- Joins a small excavator's tool bracket to the rotating joint below it. The datum is the joint's axis, x forward.
- Above: two upright cheeks, 3 mm thick, inner faces 32 mm apart, feet from x = -20.6 to 25.1, broken from x = -5.2 to 5.2 by a hose window 7.8 mm high. Each foot has two tabs 8 mm long, centred at x = -13 and 16.
- Below: a round lid of 34 mm diameter. Its central boss, 21 mm across and 3.5 mm high, carries hose ports and must stay open from above.
- The housing under the lid has six M2.5 threads: at radius 13.4 mm square to x on both sides, and at radius 14 mm, 33 degrees either side of those.
- Worst load: 100 N from any side, 163 mm below the lid's top face.
- Outdoors, wet and gritty. 300 a year.

The load makes 100 × 163 mm = 16.3 N m at this plate. Pushed sideways, that becomes about 470 N up one cheek and down the other. Each cheek stands about 5 mm outside the screws, so the plate bends there. At 2.5 mm thick, with some 40 mm of sound metal along the screw line, the stress is about 60 MPa, comfortable for stainless steel 304.

It is a flat part, so I laser cut it, with no tooling. The cheeks' tabs drop into four slots of 8.2 × 3.2 mm, which place them for brazing. A 21.2 mm hole passes the boss, so the base lies flat on the lid and locates on the boss. Six 2.7 mm holes take M2.5 button screws. Their heads are 4.7 mm across. The middle two lie beside the cheeks' hose windows, and the other four clear the cheeks by 1.9 mm. The outline reaches 20.4 mm to each side, which leaves 1.3 mm of metal outside the slots.

CAD program (CadQuery, mm):

```python
"""Bracket base."""

import math
import cadquery as cq


def polar(radius, angle, about=(0, 0)):
    return (about[0] + radius * math.cos(math.radians(angle)), about[1] + radius * math.sin(math.radians(angle)))


def both_sides(half):
    """An outline from its half on the +v side."""
    return [*half, *[(p[0], -p[1], *p[2:]) for p in reversed(half)]]


PASS = {2: 2.2, 2.5: 2.7, 3: 3.2}                         # clearance holes
SLOT_PLAY = 0.2                  # of a tab in its slot
LID_BOSS_D = 21
BRACKET_SCREWS = [polar(r, side + turn) for side in (90, 270) for r, turn in ((14, -33), (13.4, 0), (14, 33))]
BASE_T, CHEEK_T, CHEEK_GAP = 2.5, 3, 32                        # the gap takes the host's stick and bucket link
CHEEK_TABS = (-13, 16)
CHEEK_TAB = 8
BASE = [(-24.6, 10, 12), (-21.5, 15.5, 3), (-21.5, 20.4, 0.8), (26, 20.4, 0.8), (26, 11, 2), (21, 7, 5)]

base = cq.Workplane("XY").polyline([(x, y) for x, y, _ in both_sides(BASE)]).close().extrude(BASE_T)
for x, y, radius in BASE:
    base = (
        base.edges("|Z")
        .filter(lambda e: abs(e.Center().x - x) < 0.01 and abs(abs(e.Center().y) - y) < 0.01)
        .fillet(radius)
    )

base = (
    base.faces(">Z").workplane(origin=(0, 0, 0))
    .circle((LID_BOSS_D + SLOT_PLAY) / 2)
    .pushPoints(BRACKET_SCREWS)
    .circle(PASS[2.5] / 2)
    .pushPoints([(x, side * (CHEEK_GAP + CHEEK_T) / 2) for x in CHEEK_TABS for side in (-1, 1)])
    .rect(CHEEK_TAB + SLOT_PLAY, CHEEK_T + SLOT_PLAY)
    .cutThruAll()
)

result = base
```
